A sensor at the closed back of a robot joint has to see the angle of the output at its front. This part carries a small magnet from one to the other, along the axis. z is counted backward from the outer face of the module's front plate.

- Output carrier: through bore of 2.5 mm, from z −5 to −0.4, where it opens in the flat floor of a 16 mm bearing pocket.
- Sun shaft: 4 mm bore up to z 28, turning at up to 900 rpm while the carrier turns at 150 rpm. They must never touch.
- Magnet: ring 4 x 1.5 x 2 mm, magnetised across, 0.16 g. Its rear face belongs at z 31.6.
- The magnet's field must not be drawn away from the sensor.
- No load but the magnet; grease at the front end.
- Quantity: 500 a year.

The field at the sensor decides the material: 303 stainless is practically non-magnetic, and it turns well. A carbon steel rod would draw part of the field forward.

The rod is 3 mm thick, which leaves 0.5 mm all round in the turning sun shaft. Its middle keeps the bar's ground skin, so only the ends are turned, in a collet.

The front seat is 2.52 mm in diameter and 4.5 mm long, for a press into the carrier with retaining compound. The step up to 3 mm stops on the floor of the carrier's bearing pocket at z −0.4 and so sets the magnet's height.

At the rear a 1.44 mm tip centres the magnet with room for glue. The shoulder at z 29.6 puts the 2 mm magnet's face at z 31.6, flush with the tip. Both ends have 0.3 mm chamfers.

CAD program (CadQuery, mm):

```python
"""Encoder rod."""

import cadquery as cq

LEAD_IN = 0.3
FRONT_BEARING_Z = 0.5
REAR_BEARING, REAR_BEARING_Z = (17, 19.9, 26, 5), 25  # 6803
WAVE_H = 0.9
WAVE_Z = FRONT_BEARING_Z - WAVE_H
LIP_Z = REAR_BEARING_Z + REAR_BEARING[3]
CODE_RING, CODE_Z, CODE_GLUE = (20, 15, 1.5), LIP_Z + 0.1, 0.06  # outside, bore, thickness
MAGNET_FACE = CODE_Z + CODE_RING[2]
ROD_D, ROD_SEAT, ROD_PRESS, ROD_SEAT_L, ROD_MAGNET = 3, 2.5, 0.02, 4.5, (4, 1.5, 2)
ROD_Z = WAVE_Z

seat, tip, shoulder = (ROD_SEAT + ROD_PRESS) / 2, (ROD_MAGNET[1] - CODE_GLUE) / 2, MAGNET_FACE - ROD_MAGNET[2]
rod = (
    cq.Workplane("XY", origin=(0, 0, ROD_Z - ROD_SEAT_L))
    .circle(seat)
    .extrude(ROD_SEAT_L)
    .faces(">Z")
    .workplane()
    .circle(ROD_D / 2)
    .extrude(shoulder - ROD_Z)
    .faces(">Z")
    .workplane()
    .circle(tip)
    .extrude(MAGNET_FACE - shoulder)
    .faces("<Z or >Z")
    .edges()
    .chamfer(LEAD_IN)
)

result = rod
```
